Between a quadcopter's bottom plate and deck, 20 mm apart, this panel closes the left rear side against dust and splashes. Both plates have 2.2 mm holes for it. From the front hole, the second is 31.7 mm aft and 10.4 mm inboard, the third 61.7 mm aft and 15.9 mm inboard. The plates are 3 and 3.5 mm thick, and their edges lie at least 2.4 mm outboard of the holes.

A 20 mm wide battery strap, centred 15.2 mm aft, has to be threaded in by finger along the floor. A buzzer stands inside, 42 mm aft, and must be heard. The metal arms and their wires limit the length to 2.5 mm ahead of the front hole and 72 mm aft. The panel carries no load from the plates; 500 are wanted a year.

Nothing pulls on this panel, so it needs no screws. Three pegs, 1.8 mm thick, enter the holes of both plates and are trapped when the deck goes on. They reach 2.5 mm in, so none stands out of a plate. I make the panel 19.6 mm high: the 0.4 mm of play keeps it from propping the plates apart. Sintering can err by 0.3 mm, so with only 0.2 mm of play a tall panel would prop them by 0.1 mm; with 0.4 mm it still has 0.1 mm to spare.

The wall is 1.5 mm thick ahead of its bend and 1.6 mm behind it, bent once to follow the plates' edges and set just inside them. Each peg grows from a 3 mm column, which stiffens the wall there. Sintered PA12 gives wall, columns and pegs in one piece without a mould.

For the strap there is a window 25 mm long and 11 mm high, open at the floor, so that the strap slides in flat with room for a finger. It does let some dust and splashes in, so the circuit boards inside need a coat of protective lacquer. Beside the buzzer a slit of 12 x 1.4 mm lets the sound out.

The part in FreeCAD (millimetres):

```python
"""Left rear panel, placed as in the aircraft: +x is its right side, +y its nose, +z up.
The front hole is at x = -39.3, y = -34.8, and the bottom plate's upper face at z = 5."""

import FreeCAD as App
import Part
from FreeCAD import Vector

PAD_T = 2
BOTTOM_T = 3
BAY_H = 20
FLOOR_Z = PAD_T + BOTTOM_T
LEAD_IN = 0.3
WALL = 1.6
line = [(41.4, -32.7), (27.5, -76.8), (24.1, -103.5)]
pegs = [(39.3, -34.8), (28.9, -66.5), (23.4, -96.5)]
window = (-38.5, -63.5, 11)
REAR_SLIT = (-75, 6.8, 12, 1.4)  # y, z, length and height
PEG_D, PEG_H, PEG_BOSS_D, PANEL_H = 1.8, 2.5, 3, BAY_H - 0.4  # other parts set the plates apart, and the panels float between them, even if sintered 0.3 too tall


def outline(points, z):
    """A flat face at height z."""
    corners = [Vector(x, y, z) for x, y in points]
    return Part.Face(Part.makePolygon([*corners, corners[0]]))


def make_peg(x, y):
    peg = Part.makeCylinder(PEG_D / 2, BAY_H + 2 * PEG_H, Vector(x, y, FLOOR_Z - PEG_H))
    rims = [e for e in peg.Edges if isinstance(e.Curve, Part.Circle)]
    return peg.makeChamfer(LEAD_IN, rims)


def make_slit():
    y, z, length, height = REAR_SLIT
    r = height / 2
    y1, y2 = y - length / 2 + r, y + length / 2 - r
    edges = [
        Part.LineSegment(Vector(0, y1, z - r), Vector(0, y2, z - r)).toShape(),
        Part.Arc(Vector(0, y2, z - r), Vector(0, y2 + r, z), Vector(0, y2, z + r)).toShape(),
        Part.LineSegment(Vector(0, y2, z + r), Vector(0, y1, z + r)).toShape(),
        Part.Arc(Vector(0, y1, z + r), Vector(0, y1 - r, z), Vector(0, y1, z - r)).toShape(),
    ]
    return Part.Face(Part.Wire(edges)).extrude(Vector(line[0][0], 0, 0))


wall = outline([*line, *[(x - WALL, y) for x, y in reversed(line)]], FLOOR_Z).extrude(Vector(0, 0, PANEL_H))
bosses = [Part.makeCylinder(PEG_BOSS_D / 2, PANEL_H, Vector(x, y, FLOOR_Z)) for x, y in pegs]
piece = wall.multiFuse(bosses + [make_peg(x, y) for x, y in pegs]).removeSplitter()

piece = piece.cut(Part.makeBox(40, window[0] - window[1], window[2], Vector(line[1][0] - 20, window[1], FLOOR_Z)))

# a slit beside the buzzer
piece = piece.cut(make_slit()).removeSplitter()

result = piece.mirror(Vector(0, 0, 0), Vector(1, 0, 0))
Part.show(result)
```
